A temperature probe for vacuum chambers is a steel tube packed with magnesia powder. Its hot end is open and has to be shut for good.
- The tube is 304 stainless, 4.0 mm outside and 3.0 mm inside, cut square. The cut end is the datum.
- Powder fills the tube up to 1.0 mm below the cut end. The live junction ends 1.8 mm below it and needs at least 0.5 mm to any metal.
- Nothing may stand more than 2 mm beyond the cut end or outside the tube's diameter, and the tip mustn't catch when pushed through a port.
- 1 bar across it, up to 600 °C, helium leak at most 1e-9 mbar·l/s.
- 2,000 a year.

A weld holds this leak rate at 600 °C, so the cap is 304 like the tube and is welded all round.

A spigot, 2.95 mm across and 1.0 mm long, centres it within 0.025 mm and closes the space down to the powder. The junction is then 0.8 mm away. A 0.15 mm chamfer leads the spigot in.

Outside, the cap matches the tube's 4.0 mm. Its side runs straight for about 0.3 mm beyond the joint. From there it domes to 1.3 mm, with a 0.6 mm radius at the corner, and slides past edges.

All of it is round about one axis, so it is turned and parted from bar in a single chucking.

The part in CadQuery (millimetres):

```python
"""Tip cap."""

import math

import cadquery as cq

LEAD_IN = 0.15
SHEATH_D = 4
CAP_H = 1.3
DOME_H = 0.7
TIP_R = 0.6
SPIGOT_D = 2.95  # centres the cap in the sheath's mouth, which is drilled to size
SPIGOT_L = 1

dome_r = ((SHEATH_D / 2) ** 2 + DOME_H**2) / (2 * DOME_H)
half_angle = math.asin(SHEATH_D / 2 / dome_r) / 2
dome_mid = (
    dome_r * math.sin(half_angle),
    CAP_H - dome_r * (1 - math.cos(half_angle)),
)

cap = (
    cq.Workplane("XZ")
    .moveTo(0, CAP_H)
    .lineTo(0, -SPIGOT_L)
    .lineTo(SPIGOT_D / 2, -SPIGOT_L)
    .lineTo(SPIGOT_D / 2, 0)
    .lineTo(SHEATH_D / 2, 0)
    .lineTo(SHEATH_D / 2, CAP_H - DOME_H)
    .threePointArc(dome_mid, (0, CAP_H))
    .close()
    .revolve(360, (0, 0, 0), (0, 1, 0))
)
cap = cap.edges(cq.selectors.NearestToPointSelector((0, 0, CAP_H - DOME_H))).fillet(TIP_R)
cap = cap.faces("<Z").edges().chamfer(LEAD_IN)

result = cap
```
